A perforated basket of tissue hangs from a vertical rod and is unhooked by hand after each run. A crossbar at the rod's foot must carry it. Needed: 600 a year.

Dimensions are from the rod's axis.

- Rod: ends in a 5.9 mm spigot, 3.4 mm long, to which the bar is permanently joined.
- Basket: a round wall, 53.1 mm inside and 54 mm outside radius, with two opposite slots. The bar's ends enter from the top, pass along a way 3.9 mm high, and rest in seats 7.4 mm wide.
- The bar must keep the basket centred within 1 mm.
- The vessel round the basket has a radius of 59.2 mm at this height.
- Load: 11 N in all, at times on one end only.
- Immersed in formalin, ethanol, xylene and wax at 65 °C. Edges must not cut gloves.

The bar is flat, so it is laser-cut from 304 sheet and tumbled to take off the sharp edges. Stainless steel bears the reagents and welds to the rod.

The 3.42 mm sheet passes the 3.9 mm way with about 0.5 mm to spare. The length of 112 mm puts each end 2 mm outside the basket's wall, enough to hold it, and leaves 3.1 mm to the vessel. The ends are 7 mm wide for the 7.4 mm seats. Just inside the wall the bar steps out by 2 mm on each side. The corners of these shoulders stand 0.2 mm from the wall and so centre the basket.

Towards the middle the bar widens to 26 mm, round a 6 mm eye for the rod. With the whole 11 N on one end, the section beside the eye sees 11 x 53/39 = 15 MPa.

The part in FreeCAD (millimetres):

```python
"""Hanger."""

import FreeCAD as App
import Part
from FreeCAD import Vector

HEAVY_SHEET = 3.42
BASKET_D = 108
BASKET_T = 0.91
HANGER_L = 112
HANGER_W = 26
HANGER_TIP = 7
HANGER_EYE = 6


def upright_edges(shape, x):
    """The vertical edges at x and -x."""
    return [
        e for e in shape.Edges
        if e.BoundBox.ZLength > HEAVY_SHEET / 2 and abs(abs(e.CenterOfMass.x) - x) < 0.001
    ]


x, y, tip, shoulder = HANGER_L / 2, HANGER_W / 2, HANGER_TIP / 2, BASKET_D / 2 - BASKET_T - 0.5
side = [(-x, -tip), (-shoulder, -tip), (-shoulder, -tip - 2), (-y, -y), (y, -y), (shoulder, -tip - 2), (shoulder, -tip), (x, -tip)]
points = [Vector(px, py, -HEAVY_SHEET) for px, py in side + [(-p[0], -p[1]) for p in side]]
hanger = Part.Face(Part.makePolygon(points + points[:1])).extrude(Vector(0, 0, HEAVY_SHEET))
hanger = hanger.makeFillet(1, upright_edges(hanger, x))
hanger = hanger.makeFillet(20, upright_edges(hanger, y))
eye = Part.makeCylinder(HANGER_EYE / 2, HEAVY_SHEET, Vector(0, 0, -HEAVY_SHEET))

result = hanger.cut(eye)
Part.show(result)
```
